Cables for a robot arm rise through its hollow waist reducer, in the middle of a greased gear room. Design the liner that keeps grease and cables apart.

Heights are from the underside of the arm's foot.
- The liner is held in the reducer's fixed 66 mm bore, z = 131 to 176.
- Below it the foot has a 60 mm hole.
- Above that bore, up to z = 208, a gear hub with a 70 mm bore spins round it at up to about 1,200 rpm.
- A shaft seal, 66 x 80 x 8, sits in the turning housing at z = 225 to 233 and runs on the liner.
- Above the seal the housing opens to 70 mm, up to z = 258.

The housing turns ±170° at up to 190°/s. The cable loom is 27 mm thick and twists as it does. 80 a year.

One plain cylinder can do both jobs, filling the fixed bore and serving as the seal's running face. It is turned from C45 and oiled. Turning leaves a fine spiral that can carry grease past the lip, so the lip's track, z = 225 to 233, is then plunge-ground to Ra 0.2 to 0.8 µm. The lip slides at only 3.3 rad/s × 33 mm = 0.11 m/s, so I leave the steel unhardened.

The outside is 65.96 mm. That slides into the 66 mm bore with a thin gap for the bonding compound, which also closes the way for grease. It leaves 2 mm to the spinning hub.

The inside is 60 mm, level with the hole in the foot, so the loom meets no step as it twists. The wall is then 3 mm.

At 110 mm long it ends at z = 241, 8 mm beyond the seal. All edges but the upper outer one are broken by 0.4 mm to protect the cables. There, 0.4 mm would be too little for the seal's lip: the end would still be 65.2 mm wide, and the free lip is 1 to 2 mm smaller than its 66 mm shaft, so it could catch and be cut as the housing comes down. That end therefore has a smooth taper, free of burrs, at 20° to the axis, from 65.96 down to 62 mm. It is 5.4 mm long and starts at z = 235.6, clear of the seal. At its tip, where the inner edge is broken too, the wall is still 31 − 30.4 = 0.6 mm.

CAD program (build123d, mm):

```python
"""Cable tube. Its lower end is z = 0 here, which is z = 131 from the underside of the foot."""

from build123d import *

PLAY = 0.04
LEAD_IN = 0.4
J1_BORE = 66
J1_SEAT = 131
GEAR_ROOF = 225
X, Y, Z = Vector(1, 0, 0), Vector(0, 1, 0), Vector(0, 0, 1)
AXES = {"x": X, "y": Y, "z": Z}


def across(axis, w):
    return {"x": Plane.YZ.offset(w), "y": Plane.XZ.offset(-w), "z": Plane.XY.offset(w)}[axis]


def point(axis, uv, w):
    return across(axis, w).from_local_coords(uv)


def upward(sketch):
    face = sketch.face()
    return face if face.normal_at().Z > 0 else -face


def outline(points):
    """A polygon; a third number rounds that corner."""
    with BuildSketch() as sketch:
        with BuildLine():
            Polyline([p[:2] for p in points], close=True)
        make_face()
        for u, v, radius in (p for p in points if len(p) > 2):
            fillet(sketch.vertices().sort_by_distance((u, v, 0))[0], radius)
    return upward(sketch.sketch)


def turned(axis, profile, at=(0, 0), mode=Mode.ADD):
    """Revolves (radius, w) about the axis."""
    origin, radial = point(axis, at, 0), Y if axis == "x" else X
    revolve(Plane(origin, radial, radial.cross(AXES[axis])) * outline(profile), Axis(origin, AXES[axis]), mode=mode)


def sleeve(outer, inner, w0, w1, edge=LEAD_IN):
    """The profile of a ring or pin with its edges broken."""
    r, b = outer / 2, inner / 2
    hole = [(b + edge, w1), (b, w1 - edge), (b, w0 + edge), (b + edge, w0)] if inner else [(0, w1), (0, w0)]
    return [(r - edge, w0), (r, w0 + edge), (r, w1 - edge), (r - edge, w1), *hole]


TUBE_TOP = GEAR_ROOF + 16 - J1_SEAT
TIP_D, TIP_TAPER = 62, 5.4  # 20 degrees to the axis, smooth and free of burrs, to spread the seal's lip without cutting it
CABLE_TUBE = sleeve(J1_BORE - PLAY, J1_BORE - 6, 0, TUBE_TOP)
CABLE_TUBE[2:4] = [((J1_BORE - PLAY) / 2, TUBE_TOP - TIP_TAPER), (TIP_D / 2, TUBE_TOP)]  # in place of the upper outer broken edge
profile = CABLE_TUBE
axis = "z"

with BuildPart() as part:
    turned(axis, profile)

result = part.part
```
